Under a hatch in the load deck of an indoor vehicle, two loose bars keep the 3 mm sheet from sagging. Whoever services the electrics below lifts them out by hand.

- Each bar lies between two cross tubes whose facing sides are 344 mm apart.
- At each end it drops into an open-topped notch, 41 mm wide and reaching 12 mm in from the tube.
- The notch's floor is 20 mm below the hatch's underside, and the bar must touch the hatch.
- The worst load is one foot of a payload, 975 N at mid-span. It should bend by less than 0.5 mm.
- The notches are painted with the frame.
- Two a vehicle, 80 a year.

Notch and hatch fix the outside at 40 x 20 mm, a stock size of rectangular tube, so I only have to choose the wall. With 2 mm, the section modulus is about 1,340 mm³. The supports are 332 mm apart between the notches' middles, so a foot bends the bar with 975 · 332 / 4 = 81 N m. That is 60 MPa in S235, a quarter of its yield, and the bar sinks 0.26 mm.

It is sawn to 341 mm, which leaves 1.5 mm at each end. The 40 mm width leaves 1 mm in the notch. With that play it still drops in and lifts out by hand when both are painted, and each end rests on at least 8.5 mm of the notch, not counting its broken edge, if it slides to one side.

There are no holes or screws: notches, cross tubes and hatch hold it on every side. It weighs about 0.6 kg. Powder coating keeps rust off. The saw leaves sharp edges that can cut the hand that lifts the bar out, so both ends are chamfered by 0.5 mm, inside and out, before it is coated.

The model, in CadQuery:

```python
"""Front bearer."""

import cadquery as cq

HATCH_X = (-470, -222, 140, 524)  # seams across the deck
BEARER_WALL = 2
BEARER_PLAY = 1
END_BREAK = 0.5  # chamfer on the sawn ends, inside and out, for the hand that lifts the bar
TUBE, TUBE_LOW, TUBE_INNER_R = 40, 20, 2

length = HATCH_X[3] - HATCH_X[2] - TUBE - 3 * BEARER_PLAY

bore = (
    cq.Workplane("XY")
    .box(length, TUBE - 2 * BEARER_WALL, TUBE_LOW - 2 * BEARER_WALL)
    .edges("|X")
    .fillet(TUBE_INNER_R)
)

result = (
    cq.Workplane("XY")
    .box(length, TUBE, TUBE_LOW)
    .edges("|X")
    .fillet(TUBE_INNER_R + BEARER_WALL)
    .cut(bore)
    .faces("|X")
    .edges()
    .chamfer(END_BREAK)
)
```
